- Hollow output shaft of a right-angle servo gear motor. It is pushed over the driven machine's shaft, which is 20 mm in diameter, has a 6 mm key (DIN 6885) and projects 95 mm.
- Positions run along the axis from the gearbox's middle, positive toward the bevel wheel.
- Bevel wheel: bore 38 mm, from -8 to 21 mm, with a 10 × 8 × 25 mm key. The shaft is pressed through it from the negative side.
- Two 6007 ball bearings (bore 35 mm) sit from 32 to 46 mm on each side. A loose spacer fills 21 to 32 mm.
- Lip seals for a 35 mm shaft sit from 51.5 to 58.5 mm on each side.
- The machine builder fixes the unit, or forces it off, with a disc behind a 20 mm DIN 472 circlip, from either end.
- Peak torque is 72 Nm, reversing all day. Water reaches the ends.
- The gearbox has 140 mm along the shaft.
- Yearly need: 4,000.

The shaft takes 72 Nm from the wheel to the machine's key. C45 is strong enough: the wheel's key alone would press with 72 Nm / 19 mm = 3,790 N on 5 × 15 mm, or 51 MPa. Thick tube saves drilling out the core.

The two keyways lie on opposite sides. On the same side only 1.2 mm of wall would remain between them; now it is 3.7 mm.

The 20 mm bore is relieved to 20.6 mm in the middle, so the machine's shaft is free there and slides on more easily. A groove near each end takes the circlip for the disc.

A 42 mm collar stops the wheel on one side and a bearing on the other. The wheel's seat is 0.04 mm oversize, but its leading end is 0.04 mm under, so the key enters before the press fit starts.

The seal tracks are ground to 34.9 mm, so the bearings pass over them without scoring them. Untreated C45 would be too soft for them: it has about 200 HB, while a lip seal's track needs at least 45 HRC, and 55 HRC where water gets in. Reversing all day, the lips would wear grooves and leak oil. So both tracks are induction-hardened to at least 55 HRC, about 1 mm deep, from 50 mm out to the ends, and ground afterwards. The 20 mm bore is also finished after hardening, as the heat can distort it.

CAD program (CadQuery, mm):

```python
"""Output shaft."""

import cadquery as cq

CROWN_PRESS = 0.04
K6 = 0.01
TRACK, LEAD_IN = 0.1, (0.6, 1)  # a seal's track lies so much under the bearing's bore; chamfer of a seat, wide and deep
BEARINGS = {"6007": (35, 43.6, 62, 14)}
OUT_BEARING_X = 32
OUT_HALF = 60
OUT_BORE = 20
BORE_RELIEF, BORE_GROOVE = (20.6, 24), (21, 52, 53.1)  # its relieved middle; DIN 472 grooves for the disc that fixes or forces off the unit
HUB_D, HUB_FROM, HUB_TO, HUB_PILOT, OUT_KEY = 38, -8, 21, 7.5, (10, 8, 25)  # the bevel wheel's seat, whose end slides until the key has entered
BORE_KEYWAY = (6, OUT_BORE / 2 + 2.8)
OUT_KEYSEAT = 5


def mouth(d, z, way):
    """The chamfered mouth of a bore that runs from z that way, as (radius, z) points."""
    return [(d / 2 + LEAD_IN[0], z), (d / 2, z + way * LEAD_IN[1])]


OUT_R, OUT_TRACK_R = (BEARINGS["6007"][0] + K6) / 2, (BEARINGS["6007"][0] - TRACK) / 2
HUB_R, PILOT_R, OUT_STEP = (HUB_D + CROWN_PRESS) / 2, (HUB_D - CROWN_PRESS) / 2, OUT_BEARING_X + BEARINGS["6007"][3] + 1
# Seal tracks: induction-hardened to at least 55 HRC, about 1 mm deep, from 50 mm out to the ends, then ground
OUT_END = [(OUT_TRACK_R - 0.6, OUT_HALF), (OUT_TRACK_R, OUT_HALF - 1.5), (OUT_TRACK_R, OUT_STEP), (OUT_R, OUT_STEP - 1)]
OUT_COLLAR_SIDE = [*[(r, -z) for r, z in OUT_END], (OUT_R, -OUT_BEARING_X), (21, -OUT_BEARING_X)]
OUT_WHEEL_SIDE = [*OUT_END, (OUT_R, HUB_TO - 0.2), (PILOT_R, HUB_TO - 1.5), (PILOT_R, HUB_TO - HUB_PILOT), (HUB_R, HUB_TO - HUB_PILOT - 1), (HUB_R, HUB_FROM), (21, HUB_FROM)]
OUT_INSIDE = [*mouth(OUT_BORE, OUT_HALF, -1), (OUT_BORE / 2, BORE_RELIEF[1]), (BORE_RELIEF[0] / 2, BORE_RELIEF[1] - 1.5)]
OUT_KEY_Z = HUB_TO - 1 - OUT_KEY[2] / 2

d, near, far = BORE_GROOVE
groove = cq.Workplane("XY", origin=(0, 0, near)).circle(d / 2).extrude(far - near)

width, reach = BORE_KEYWAY
keyway = cq.Workplane("XY").box(reach, width, 2 * OUT_HALF + 2, centered=(False, True, True))

keyseat = (
    cq.Workplane(cq.Plane(origin=(-HUB_D / 2 - 1, 0, OUT_KEY_Z), xDir=(0, 0, 1), normal=(-1, 0, 0)))
    .slot2D(OUT_KEY[2], OUT_KEY[0])
    .extrude(-(OUT_KEYSEAT + 1))
)

shaft = (
    cq.Workplane("XZ")
    .polyline([*OUT_COLLAR_SIDE, *OUT_WHEEL_SIDE[::-1], *OUT_INSIDE, *[(r, -z) for r, z in OUT_INSIDE[::-1]]])
    .close()
    .revolve(360, (0, 0, 0), (0, 1, 0))
    .cut(groove)
    .cut(groove.mirror("XY"))
    .cut(keyway)
    .cut(keyseat)
)

result = shaft
```
